The drain of a vibratory finishing bowl needs a fitting that joins three things: the bowl's double steel bottom, a snap-in strainer above and a hose elbow below.

Heights from the top of the deck:
- Deck: 15.9 mm thick, below the datum. Channel floor: 9.5 mm thick, a half-round trough of 162 mm outside radius, resting on it along its lowest line, where your part is centred. Both are mild steel with a 60.2 mm hole.
- A urethane lining is cast on the floor and must seal round your part.
- Strainer: sits on your upper face at 16.1 mm. Its six springy legs, 43.6 mm across, reach 18 mm down. Their barbs, 45.6 mm across, must catch under an edge 12 mm below that face.
- Elbow: taper thread R1 1/2, screwed in 17 mm from below. Its end must stay clear of the legs.

Up to 2 litres of soapy water a minute run through, with fines, and everything shakes at 1,238 cycles a minute. The strainer comes out daily. Order quantity: 40 a year.

One sleeve, 60 mm across and 44 mm long, passes through deck and floor and is welded to both. It stands 6.6 mm above the floor's steel along the trough's lowest line, and 3.6 mm where the trough has risen at the sleeve's sides, which gives the lining a collar to seal on all round. Below the deck it stands out 12 mm.

The threads are always wet and cannot be painted, so it is stainless 304L, which welds without losing its resistance. It is turned from hollow bar, since most of the middle is open.

From below, 22 mm of Rp1 1/2 thread takes the elbow's 17 mm and leaves 9 mm to the strainer's legs. At the top, a land of 44 mm bore is 12 mm long, so the barbs catch under its lower edge by 0.8 mm a side. A chamfer 2 mm high squeezes them in each day.

Between the two lies a recess of 49 mm. The barbs spring open in it, and the threading tool runs out there. Its 5.5 mm wall is the thinnest.

CAD program (OpenSCAD, mm):

```openscad
// Drain coupling. Port Rp1 1/2, ISO 7, below, in which the elbow's taper seals; the strainer snaps in behind the land above
// z = 0 at its lower end, 27.9 mm below the top of the deck; DRAIN_Z0 and DRAIN_Z1 are its ends' heights above the ground under the machine

$fn = 96;

R_1_1_2 = 47.803;
DRAIN_D = 60;
DRAIN_BORE = 44;
DRAIN_Z0 = 618;
DRAIN_Z1 = 662;
DRAIN_L = DRAIN_Z1 - DRAIN_Z0;
DRAIN_THREAD_L = 22;
DRAIN_RECESS_D = 49;
DRAIN_LAND = 12;

port = R_1_1_2 / 2;
recess = DRAIN_RECESS_D / 2;
bore = DRAIN_BORE / 2;
land = DRAIN_L - DRAIN_LAND;

module coupling() {
    rotate_extrude()
        polygon([
            [port + 0.5, 0],
            [DRAIN_D / 2, 0],
            [DRAIN_D / 2, DRAIN_L],
            [bore + 1, DRAIN_L],
            [bore, DRAIN_L - 2],
            [bore, land],
            [recess, land],
            [recess, DRAIN_THREAD_L],
            [port, DRAIN_THREAD_L],
            [port, 0.5]
        ]);
}

coupling();
```
